- Keeps grit and threads out of the suction fan of a window cleaning robot. Heights are from the glass; the centre is the fan's axis.
- Sits in a 2 mm plate, from 6 to 8 mm, with a 59.4 mm round hole. The face toward the glass should be flush.
- Behind the plate a fence 2 mm high leaves a recess 72.4 mm across, with an arm 16.4 mm wide toward a pressure tap 50 mm off centre.
- A foam gasket, squeezed to 3 mm, lies between 10 and 13 mm. A 5 mm channel cut in it leads to the tap and needs a closed floor.
- Air: 2 l/s, damp. If the grille is blocked, 3.7 kPa pushes it away from the glass with 10 N.
- 20,000 a year.

The grille drops in from behind and is trapped by the gasket, so it needs no screws. It is an ABS moulding: a 59 mm disc in the hole, and behind it a 72 mm flange that fills the recess to 10 mm. The flange's tongue, 16 mm wide, closes the channel to the pressure tap.

The slotted floor is 2 mm thick. Seven rings of slots, 1.9 mm wide at 3.6 mm pitch, stop coarse grit. Spokes of 1.2 mm cross them, four in the first ring, eight in the second and sixteen in the others. The open area is about 1,020 mm², so 2 l/s passes at 2 m/s and loses little pressure. All slots run straight through and come from the mould's two halves. With no draft on their walls, the moulding would shrink onto the cores of all 92 slots and drag as it is pushed off. So the slots and the centre hole have 1 degree a side, widening toward the fan: a slot grows from 1.9 mm at the glass face to 1.97 mm at the back, and a spoke thins from 1.2 to 1.13 mm.

The model, in FreeCAD:

```python
"""Grille."""

import math

import FreeCAD as App
import Part
from FreeCAD import Vector

FLOOR = 2
PLATE_Z = 6
GRILLE_D, SLOT_W, SLOT_R, SLOT_PITCH, SPOKE_W, SPOKES = 59, 1.9, 3.9, 3.6, 1.2, (4, 8, 16, 16, 16, 16, 16)
FLANGE_D = 72
FLANGE_Z = PLATE_Z + 2 * FLOOR
TAP_Y = -50

Z_AXIS = Vector(0, 0, 1)


def rise(d, z0, z1, draft=1):
    """A disc from z0 to z1, up or down; it narrows by the draft on the way."""
    height = abs(z1 - z0)
    r = d / 2
    return Part.makeCone(r, r - height * math.tan(math.radians(draft)), height, Vector(0, 0, z0), Vector(0, 0, z1 - z0))


def level(faces, z):
    """The edges that lie at one height."""
    return [e for f in faces for e in f.Edges if all(abs(v.Z - z) < 0.01 for v in e.Vertexes)]


def cap(faces, z):
    """The flat face that closes a ring of side faces at one height."""
    return Part.Face(Part.Wire(Part.sortEdges(level(faces, z))[0]))


def flange_body(z0, z1, draft=1):
    """The grille's flange, with a tongue under the pressure tap."""
    r, w = FLANGE_D / 2, 16 / 2
    inset = (z1 - z0) * math.tan(math.radians(draft))
    y = -math.sqrt(r**2 - w**2)
    half_angle = math.degrees(math.asin(w / r))

    # The rim and the inner corners share the sloping line where they meet
    corner = Vector(w, y, z0)
    scale = (r - inset) / r
    slope = Part.LineSegment(corner, Vector(w * scale, y * scale, z1)).toShape()
    rim = slope.revolve(Vector(0, 0, 0), Z_AXIS, 360 - 2 * half_angle)
    corner_right = slope.revolve(corner, Z_AXIS, 90 - half_angle)

    side_right = Part.Face(Part.makePolygon([
        corner,
        Vector(w, TAP_Y, z0),
        Vector(w - inset, TAP_Y, z1),
        Vector(w - inset, y, z1),
        corner,
    ]))
    end_line = Part.LineSegment(Vector(-w, TAP_Y, z0), Vector(-w + inset, TAP_Y, z1)).toShape()
    end = end_line.revolve(Vector(0, TAP_Y, 0), Z_AXIS, 180)

    corner_left = corner_right.mirror(Vector(0, 0, 0), Vector(1, 0, 0))
    side_left = side_right.mirror(Vector(0, 0, 0), Vector(1, 0, 0))

    # The inner corners are sharp at z0 and rounded at z1
    sides = [rim, side_right, end, side_left]
    corners = [corner_right, corner_left]
    shell = Part.makeShell(sides + corners + [cap(sides, z0), cap(sides + corners, z1)])
    shell.sewShape()
    return Part.makeSolid(shell)


def grille_slots(z0, z1, grow=0.0, draft=1):
    """The slots from z0 down to z1, with the spokes left between them."""
    inset = (z0 - z1) * math.tan(math.radians(draft))
    w = SPOKE_W / 2 - grow
    slots = []
    for k, count in enumerate(SPOKES):
        r = SLOT_R + k * SLOT_PITCH
        outer = rise(2 * (r + SLOT_W / 2 + grow), z0, z1, draft)
        inner = rise(2 * (r - SLOT_W / 2 - grow), z0, z1, -draft)
        ring = outer.cut(inner)
        x = r - SLOT_PITCH / 2
        profile = Part.Face(Part.makePolygon([
            Vector(x, -w, z0),
            Vector(x, w, z0),
            Vector(x, w + inset, z1),
            Vector(x, -w - inset, z1),
            Vector(x, -w, z0),
        ]))
        spoke = profile.extrude(Vector(SLOT_PITCH, 0, 0))
        spokes = [spoke.rotated(Vector(0, 0, 0), Z_AXIS, i * 360 / count) for i in range(count)]
        slots.extend(ring.cut(spokes).Solids)
    slots.append(rise(2 * (1.3 + grow), z0, z1, draft))
    return slots


plate = rise(GRILLE_D, PLATE_Z + FLOOR, PLATE_Z)
plate = plate.makeChamfer(0.4, level([plate], PLATE_Z))

flange = flange_body(PLATE_Z + FLOOR, FLANGE_Z)
flange = flange.cut(rise(GRILLE_D - 4.4, FLANGE_Z, PLATE_Z + FLOOR))

grille = plate.fuse(flange).removeSplitter()
# Drawn 0.035 larger a side at the back, so that the draft brings the slots to their width at the glass face
grille = grille.cut(grille_slots(PLATE_Z + FLOOR, PLATE_Z, 0.035))

result = grille
Part.show(result)
```
